Please design the body that carries and guides a focusing camera slide. It hangs under a swivel boss. Datum: the swivel axis and the boss's lower face; u runs back along the camera, w towards the clamp knob, in mm.

The boss has M3 threads at u = ±14, w = -5 and -19. The slide is 53 long, 29.7 wide and 28.2 tall. In mid-travel it spans u = -50 to 3, and it moves 8 either way. Its clamped face is at w = 0. The 21 mm camera barrel lies at w = -15, 21.7 below the datum, and sticks out in front to u = -95.

An M6 knob at u = -7, level with the barrel, pulls the slide against your wall with about 290 N. A 24 x 9.7 tongue round its stem must stop the travel. Behind the slide, a lead needs 30 mm to roll in. It is clipped by an M3 screw at (21, -12) and plugs into a 7 x 4 socket at (25, -21.5), which comes down 5 below the datum. A cover closes the underside. We build 60 a year and can't pay for a mould.

Without a mould, the cheapest body is a box milled from cast PA6 with one deep pocket, open underneath. The slide then goes in from below.

Outside it is 124 x 44 x 33.5 mm. The pocket is 110 x 30 and 28.5 deep, with 6 mm corners that a stout cutter can reach. At full forward travel the slide stops 2 mm short of those corners. The walls are 7 mm, enough to take the cover's four M3 threads, 9.5 deep, in their thickness. The roof is 5 mm, with countersunk holes for the screws into the boss.

The side slot is 40 x 10 mm: the 24 mm tongue plus 8 mm at each end. The knob clamps on the wall round it. In front, a 21.7 mm hole clears the barrel by 0.35 mm all round, so the slide alone guides the camera.

A 9 mm hole lets the socket through the roof. A small blind hole and a shallow groove sit beside the camera's opening.

CAD program (build123d, mm):

```python
"""Camera housing. x is u and y is w; z = 0 lies on the swivel axis, 13 mm above the boss's lower face."""

from build123d import *

FOCUS_CLIP = (21, -12)
BOSS_T = 13
SOCKET_AT = (25, -21.5)
SOCKET_HOLE = 9
HOUSING_SCREWS = [(u, w) for u in (-14, 14) for w in (-5, -19)]
HOUSING_U, HOUSING_W, HOUSING_R, SEAM = (-73, 51), 44, 6, -46.5
WALL, ROOF = 7, 5
CAMERA_W = -15
CAMERA_Z = -34.7
CAMERA_D = 21
SIDE = CAMERA_W + HOUSING_W / 2
LID_SCREWS = [(u, CAMERA_W + side * (HOUSING_W - WALL) / 2) for u in (-36, 40) for side in (-1, 1)]
FOCUS = 8
TONGUE = (24, 10)
KNOB_U = -7
PIT_W, PIT_D = -31.5, 1.5  # small blind hole and groove beside the camera
SOCKET_HEAD = {3: 6, 4: 8}  # DIN 7991 countersunk heads
CLEAR = {2: 2.4, 2.5: 2.9, 3: 3.4, 4: 4.5, 6: 6.6}
UP = (Align.CENTER, Align.CENTER, Align.MIN)
CUT = Mode.SUBTRACT


def shape(*corners):
    """A face from corners (x, y) or (x, y, radius)."""
    with BuildSketch(mode=Mode.PRIVATE) as face:
        Polygon(*[c[:2] for c in corners], align=None)
        for x, y, radius in (c for c in corners if len(c) == 3):
            fillet(face.vertices().sort_by_distance((x, y, 0))[0], radius)
    return face.sketch


def panel(x0, x1, y0, y1, radius=0):
    return shape(*[(x, y, radius) if radius else (x, y) for x, y in ((x0, y0), (x1, y0), (x1, y1), (x0, y1))])


def groove(points, width):
    with BuildSketch(mode=Mode.PRIVATE) as face:
        for a, b in zip(points, points[1:]):
            SlotCenterPoint((Vector(a) + Vector(b)) / 2, b, width)
    return face.sketch


def prism(face, start, end, plane=Plane.XY, rounded=0, ends=(-1,)):
    """A face drawn on a plane and extruded between two offsets; the edges of the named ends may be rounded."""
    with BuildPart(mode=Mode.PRIVATE) as solid:
        with BuildSketch(plane.offset(start)):
            add(face)
        extrude(amount=end - start)
        if rounded:
            fillet([e for end in ends for e in solid.faces().sort_by(Axis((0, 0, 0), plane.z_dir))[end].edges()], rounded)
    return solid.part


def holes(places, way, d, depth, sink=0, pointed=False):
    """Cuts holes from the places along a direction, countersunk at 90 degrees to the diameter sink; a pointed one ends in the drill's cone."""
    with Locations(*[Plane(place, z_dir=way) for place in places]):
        Cylinder(d / 2, depth, align=UP, mode=CUT)
        if sink:
            Cone(sink / 2, d / 2, (sink - d) / 2, align=UP, mode=CUT)
        if pointed:
            with Locations((0, 0, depth)):
                Cone(d / 2, 0, 0.3 * d, align=UP, mode=CUT)


def on_z(points, z):
    return [(x, y, z) for x, y in points]


X = Vector(1, 0, 0)
Z = Vector(0, 0, 1)
FRONT = Plane.XZ  # offsets run toward -y


def housing_outline(wall=0):
    return panel(HOUSING_U[0] + wall, HOUSING_U[1] - wall, SIDE - HOUSING_W + wall, SIDE - wall, HOUSING_R)


with BuildPart() as housing:
    add(prism(housing_outline(), SEAM, -BOSS_T, rounded=1))
    add(prism(housing_outline(WALL), SEAM, -BOSS_T - ROOF), mode=CUT)
    holes([(HOUSING_U[0], CAMERA_W, CAMERA_Z)], X, CAMERA_D + 0.7, WALL + HOUSING_R)
    holes([(HOUSING_U[0], PIT_W, CAMERA_Z)], X, PIT_D, 4)
    add(prism(groove([(CAMERA_W, CAMERA_Z), (PIT_W, CAMERA_Z)], 1), HOUSING_U[0], HOUSING_U[0] + 0.5, Plane.YZ), mode=CUT)
    with BuildSketch(FRONT.offset(-SIDE)):
        with Locations((KNOB_U, CAMERA_Z)):
            SlotOverall(TONGUE[0] + 2 * FOCUS, TONGUE[1])
    extrude(amount=WALL, mode=CUT)
    holes(on_z(HOUSING_SCREWS, -BOSS_T - ROOF), Z, CLEAR[3], ROOF, SOCKET_HEAD[3])
    holes([(*SOCKET_AT, -BOSS_T)], -Z, SOCKET_HOLE, ROOF)
    holes([(*FOCUS_CLIP, -BOSS_T)], -Z, 3, ROOF)
    holes(on_z(LID_SCREWS, SEAM), Z, 3, 9.5)

result = housing.part
```
